Design the main seal of a vacuum degassing pot, between the pot's rim and a loose, flat, clear lid.
- The rim is a steel edge on a 278.1 mm mean circle, 2.06 mm thick over its coating, with its corners rounded to R0.9.
- The lid is 305 mm across and simply rests on the seal. It must never touch the rim.
- At full vacuum the lid presses down with 6.1 kN; after each batch the load goes away and the seal must spring back.
- A bucket 230 mm across passes through it.
- It stays on the pot when the lid is lifted, yet a user can change it by hand.
- 600 are needed a year, from a cheap tool.

The seal has to hold itself on a plain rim, so I make it a ring with a slot that pushes over the edge. Silicone springs back well after long squeezing, and a compression mould is affordable for 600 a year.

The slot is 10 mm deep. Its 1.5 mm mouth pinches the 2.06 mm wall, while the round root, 2.1 mm wide, lets the rim seat without wedging the rubber open. The ring is 16 mm high, so 6 mm of rubber lies between rim and lid.

The load on the steel edge is 6,100 / (π × 278 × 1.9) = 3.7 MPa. That asks for a hard grade: at 70 Shore A I estimate a squeeze of about a fifth, to be tested, where 45 Shore A would give about half.

The bore is 260 mm, 15 mm clear of the bucket on each side, and the outside is 302 mm, just within the lid. The four corners of the section have a 1 mm radius, and the mould parts at the lower edge, away from the sealing faces.

The part in CadQuery (millimetres):

```python
"""Gasket."""

import cadquery as cq

POT_D = 280
WALL = 1.9
GASKET_OD, GASKET_ID, GASKET_H, GASKET_R = 302, 260, 16, 1  # silicone of 70 Shore A: full vacuum squeezes it 19% over the rim
SLOT_DEPTH, SLOT_MOUTH, SLOT_ROOT = 10, 1.5, 2.1  # the mouth grips the wall; the round root cradles the coated rim unstretched

mouth = SLOT_ROOT / 2 - SLOT_DEPTH
section = (
    cq.Sketch()
    .push([((GASKET_OD + GASKET_ID) / 4, GASKET_H / 2)])
    .rect((GASKET_OD - GASKET_ID) / 2, GASKET_H)
    .reset()
    .vertices()
    .fillet(GASKET_R)
    .reset()
    .push([((POT_D - WALL) / 2, SLOT_DEPTH - SLOT_ROOT / 2)])
    .polygon(
        [
            (SLOT_ROOT / 2, 0),
            (-SLOT_ROOT / 2, 0),
            (-SLOT_MOUTH / 2, mouth),
            (SLOT_MOUTH / 2, mouth),
            (SLOT_ROOT / 2, 0),
        ],
        mode="s",
    )
    .circle(SLOT_ROOT / 2, mode="s")
    .reset()
    .clean()
)

gasket = cq.Workplane("XZ").placeSketch(section).revolve(360, (0, 0, 0), (0, 1, 0))

result = gasket
```
